The forearm of a toy excavator is two thin plates that must stay parallel. This part joins them, at two places along the arm.
- Clear distance between the plates: 16.4 mm.
- Each plate is 2.5 mm thick and has a slot of 8.7 × 2.8 mm for this part, the long side along the arm.
- When the bucket is snapped on, it springs each plate outward with about 10 N.
- A child assembles it with a screwdriver, without glue, and must be able to take it apart.
- 40,000 are needed a year.

The joint has to resist being pulled open, so plain tabs won't do. Each end has a tab 8.4 mm wide with a 1.7 mm slit down its middle. A 2.3 × 6 mm washer-head screw goes in from outside and cuts its thread into both cheeks. The tab is 2.3 mm long in a 2.5 mm plate, so the head bears on the plate and draws it against the shoulder.

Shoulder to shoulder the piece measures 16.4 mm, which sets the gap directly. It is 11 mm wide, leaving a 1.3 mm shoulder on each side of the tab. The slits run 4 mm into the body from each end, for a screw that reaches 3.5 mm, and 8.4 mm of solid wood remains between them.

Laser-cut 2.5 mm plywood fits the 2.8 mm slot. The piece is symmetrical, so it can't be fitted the wrong way round.

The part in CadQuery (millimetres):

```python
"""Dipper spacer."""

import cadquery as cq

PLY = 2.5  # basswood model plywood
TAB_H = 2.3  # ends under the face, so that a screw's head bears on the slotted plate
TAB_LEAD = 0.4
SCREW_TAB = 8.4  # a tab that is slit for a screw
SLIT_W = 1.7  # a screw cuts its thread into both cheeks of the slit
SLIT_DEPTH = 4  # from the shoulder
END_PLAY = 0.3  # between plates that turn on each other
RAM_D = 10.8
POST_GAP = RAM_D + 2 * (PLY + END_PLAY)  # clear distance between the forearm's plates: the width of a syringe between two plywood sides, with play
SPACER_W = 11

# one strip makes the tabs at both ends
tabs = (
    cq.Workplane("XY")
    .rect(SCREW_TAB, POST_GAP + 2 * TAB_H)
    .extrude(PLY)
    .edges("|Z")
    .chamfer(TAB_LEAD)
)

# the slits run through the tabs and on past their shoulders
slit_y = (POST_GAP + TAB_H - SLIT_DEPTH) / 2
slits = (
    cq.Workplane("XY")
    .pushPoints([(0, slit_y), (0, -slit_y)])
    .rect(SLIT_W, SLIT_DEPTH + TAB_H)
    .extrude(PLY)
)

spacer = (
    cq.Workplane("XY")
    .rect(SPACER_W, POST_GAP)
    .extrude(PLY)
    .union(tabs)
    .cut(slits)
)

result = spacer
```
